A forward-looking 3D sensor on a driverless cleaner needs a seat on top of its steel support arm. Datum: the middle of the hood's lower front edge; y rearward, z up.

- The sensor stands at z 0 and is held from below by M4 screws at x ±36, y 20 and 60. Its plug, 14 mm in diameter, points down at x 0, y 60.
- A plastic hood over it, 103 mm wide, 90 mm deep and 82 mm high, is held from below by 2.9 mm screws at x ±44, y 84.
- The sensor looks out through the hood's front face, at y 0. Nothing may stand ahead of it.
- A 20 mm roller, facing the tank behind, turns on a 10 mm pin across the seat at y 72, z 96.
- The arm is welded on from below.
- Knocks of 100 N from the side. Splash water. 150 a year.

The seat has to hold the sensor from below and a cross pin above the hood. A channel does both in one piece: a floor, and two cheeks that rise past the hood to the pin. It is laser-cut from 3 mm mild steel, which welds to the arm, and bent twice.

Inside it is 109 mm wide, so the hood has 3 mm on each side and drops in from above. The cheeks take side knocks before the plastic does. They start level with the hood's face and no further forward, so they hide nothing from the sensor. In front they are 66 mm high. At the back they climb to 104 mm, which leaves 8 mm above the pin's centre.

More would be too much for the roller. Cheeks that sloped straight up to 108 mm would reach back to y 85.7 at the pin's height and the roller only to y 82, and they would top it by 2 mm, so their steel edges would meet the tank first. The cheeks are therefore cut back to y 80 from z 70 up, with an 8 mm corner round the pin: the roller stands 2 mm proud of them, and 2.9 mm of steel stays round the pin's holes.

The hood needs the same cut. Its upper rear edge, at y 90 and z 82, lies 8 mm behind the roller, and the tank meets it first when it tips forward. The hood's designer is asked to cut it back to the cheeks' line, y 80 from z 70 up. Until that is done, the roller doesn't keep the tank off the hood.

The floor has clearance holes for the six screws and an 18 mm hole for the plug. The pin's holes are 10.2 mm. It is powder coated after welding to the arm; the square cut edges are the coat's weak place.

CAD program (build123d, mm):

```python
"""Upper cradle."""

import math
from build123d import *

def way(a, b):
    length = math.dist(a[:3], b[:3])
    return [(q - p) / length for p, q in zip(a[:3], b[:3])]


def flipped(points):
    return [(-p[0], *p[1:]) for p in points]


REAR = (0, 1, 0)
CUT = Mode.SUBTRACT
CLEAR = {3: 3.4, 4: 4.5, 5: 5.5, 6: 6.6, 8: 9}  # clearance holes for metric screws


def mirrored(points):
    """Points on the left, and then their images on the right."""
    return list(points) + flipped(points)[::-1]


def corner_arc(a, corner, b, radius):
    """Start, middle and end of the arc that rounds a corner."""
    back, ahead = (a - corner).normalized(), (b - corner).normalized()
    half = math.radians(back.get_angle(ahead)) / 2
    reach = radius / math.tan(half)
    return corner + back * reach, corner + (back + ahead).normalized() * (radius / math.sin(half) - radius), corner + ahead * reach


def rounded_path(points, radii, closed=False):
    points, edges = [Vector(p) for p in points], []
    arcs = [corner_arc(points[k - 1], p, points[(k + 1) % len(points)], r) if r else (p, None, p) for k, (p, r) in enumerate(zip(points, radii))]
    for arc, following in zip(arcs, arcs[1:] + arcs[:closed]):
        if arc[1] is not None:
            edges.append(Edge.make_three_point_arc(*arc))
        if (following[0] - arc[2]).length > 1e-6:
            edges.append(Edge.make_line(arc[2], following[0]))
    return Wire(edges)


def outline(points):
    """The face through points (x, y), or (x, y, radius) at a rounded corner."""
    face = Face(rounded_path([p[:2] for p in points], [p[2] if len(p) > 2 else 0 for p in points], True))
    return face if face.normal_at().Z > 0 else -face


def rod(diameter, start, end, mode=Mode.ADD):
    add(Solid.make_cylinder(diameter / 2, math.dist(start, end), Plane(start, z_dir=way(start, end))), mode=mode)


def rods(diameter, points, z0, z1, mode=Mode.ADD):
    add([Solid.make_cylinder(diameter / 2, z1 - z0, Plane((*p, z0))) for p in points], mode=mode)


PIN_HOLE = 10.2
HOOD_SCREWS = ((44, 84), (-44, 84))
LIDAR_SCREWS = [(x, y) for x in (36, -36) for y in (20, 60)]
LIDAR_SOCKET = (0, 60)
CRADLE, CRADLE_HALF = 3, 54.5
CRADLE_ROLLER = (72, 96)


def cradle_channel(cheek):
    """A channel whose floor lies under z = 0, cut to the outline of its cheeks."""
    inner, outer = CRADLE_HALF, CRADLE_HALF + CRADLE
    section = outline(mirrored([(inner, 0, CRADLE), (inner, 120), (outer, 120), (outer, -CRADLE, 2 * CRADLE)]))
    extrude(Plane.XZ * section, 120, dir=REAR)
    extrude(Plane.YZ * outline(cheek), outer + 1, both=True, mode=Mode.INTERSECT)
    rods(CLEAR[4], LIDAR_SCREWS, -CRADLE, 0, CUT)
    rods(CLEAR[3], HOOD_SCREWS, -CRADLE, 0, CUT)
    rods(18, [LIDAR_SOCKET], -CRADLE, 0, CUT)


y, z = CRADLE_ROLLER
with BuildPart() as cradle:
    # behind and above the pin, the cheeks stay 2 inside the roller, which must meet the tank first
    cradle_channel([(0, -5), (92, -5), (92, 50, 20), (y + 8, 68, 6), (y + 8, z + 8, 8), (y - 14, z + 8, 12), (0, 66, 12)])
    rod(PIN_HOLE, (-60, y, z), (60, y, z), CUT)

result = cradle.part
```
